Under the return track lies a plate with an air cylinder and its slide. One end rests on a tower. The other needs a crosspiece between two legs, which is your part.

The legs are 40 x 40 mm profiles with 10 mm slots for M8 nuts. Their centres stand 160 mm to each side of the track's centre line, and they begin 30 mm above the floor. The crosspiece goes on their faces towards the tower.

The plate's underside is 88 mm above the floor. It is held by two M8 screws from above, 100 mm to one side of the centre line and 22 mm to the other. The cylinder pushes with 483 N along the track; assume that all of it reaches your part at its top. Weight is below 100 N. Twelve a year, dry hall.

I use a 6061 flat bar on edge, 15 x 60 mm and 360 mm long, flush with the outsides of the legs. It is sawn, drilled and tapped, with no other machining.

The cylinder's push bends it across its thin side. Taking 483 N at the middle of a 320 mm span gives 39 N m, and 60 x 15²/6 = 2,250 mm³ brings that to about 17 N/mm². The weight acts on the 60 mm depth and hardly counts.

The 15 mm thickness also suits the plate's screws. They go into M8 threads 16 mm deep in the top edge, with 3.5 mm of metal on each side.

The push acts at the top edge and tries to roll the bar. Each end therefore has two M8 screws, 30 mm apart in height, in the leg's slot. The bar reaches down to 28 mm above the floor, and its lower screws sit at 43 mm, still within the slot.

The part in FreeCAD (millimetres):

```python
"""Loader bearer. Z runs along the bar from one end, with the track's centre line at z = 180; Y is up, and y = 0 lies 58 above the floor."""

import math
import FreeCAD as App
import Part
from FreeCAD import Vector

X, Y = Vector(1, 0, 0), Vector(0, 1, 0)
SIDES = (-1, 1)
PITCH = {4: 0.7, 5: 0.8, 6: 1, 8: 1.25, 10: 1.5, 12: 1.75}
TAP_DRILL = {4: 3.3, 5: 4.2, 6: 5, 8: 6.8, 10: 8.5, 12: 10.2}
CLEARANCE = {4: 4.5, 5: 5.5, 6: 6.6, 8: 9}
STRUT = 40
RETURN_LEG_Y = 160
LOADER_BED_SCREWS = (-100, 22)
LOADER_BEARER = (15, 60)


def clear(size, at, along, depth):
    return [Part.makeCylinder(CLEARANCE[size] / 2, depth, at, along)]


def tapped(size, at, along, depth):
    core = TAP_DRILL[size]
    core_depth = depth + math.ceil(2.5 * PITCH[size])
    return [
        Part.makeCylinder(size / 2, depth, at, along),
        Part.makeCylinder(core / 2, core_depth, at, along),
        Part.makeCone(core / 2, 0, point_length(core), at + along * core_depth, along),
    ]


def point_length(d):
    """Of a 118 degree drill."""
    return d / 2 / math.tan(math.radians(59))


def both(size):
    return -size / 2, size / 2


def bar(wide, high, length, bores):
    """A length of flat bar along Z, about that axis."""
    piece = Part.makeBox(wide, high, length, Vector(-wide / 2, -high / 2, 0))
    for bore in bores:
        for tool in bore:
            piece = piece.cut(tool)
    return piece.removeSplitter()


LEG_FLAT_LONG = 2 * RETURN_LEG_Y + STRUT
LOADER_BEARER_SCREWS = [(s * RETURN_LEG_Y, z) for s in SIDES for z in both(30)]
LOADER_BEARER_BORES = [
    *[clear(8, Vector(LOADER_BEARER[0] / 2, z, LEG_FLAT_LONG / 2 + y), -X, LOADER_BEARER[0]) for y, z in LOADER_BEARER_SCREWS],
    *[tapped(8, Vector(0, LOADER_BEARER[1] / 2, LEG_FLAT_LONG / 2 - y), -Y, 16) for y in LOADER_BED_SCREWS],
]

result = bar(*LOADER_BEARER, LEG_FLAT_LONG, LOADER_BEARER_BORES)
Part.show(result)
```
